- Shows the maker's name and the supply data (208 V, three-phase, 30 A) on the back of a wafer grinder, for whoever connects or services it.
- It goes on a flat, painted steel wall, centred 1,106 mm above the floor and 123 mm from the wall's outer edge. Beyond that edge the wall turns a corner. On the other side the free surface ends 230 mm from the plate's centre.
- The wall is 2 mm sheet with cables behind it, so no holes should be made in it.
- Indoors at 20 to 25 °C, near water and air fittings; wiped now and then. It carries no load but its own weight.
- 25 a year.

The plate is 190 × 45 mm, and how its text is marked is still open. Half the width is 95 mm, so the plate ends 28 mm short of the wall's corner and lies flat.

The blank is 1 mm 5052 aluminium, which doesn't rust beside water fittings and needs no paint. It weighs 190 × 45 × 1 mm × 2.7 g/cm³ = 23 g. Adhesive over its whole back holds that easily, so neither plate nor wall has holes, and no screw ends reach the cables.

The corners are rounded to 2 mm, so they don't catch a cloth or a sleeve. At 25 a year the outline is laser-cut, with no die to pay for.

CAD program (CadQuery, mm):

```python
"""Rating plate."""

import cadquery as cq

result = (
    cq.Workplane("XY")
    .rect(190, 45)
    .extrude(1)
    .edges("|Z")
    .fillet(2)
)
```
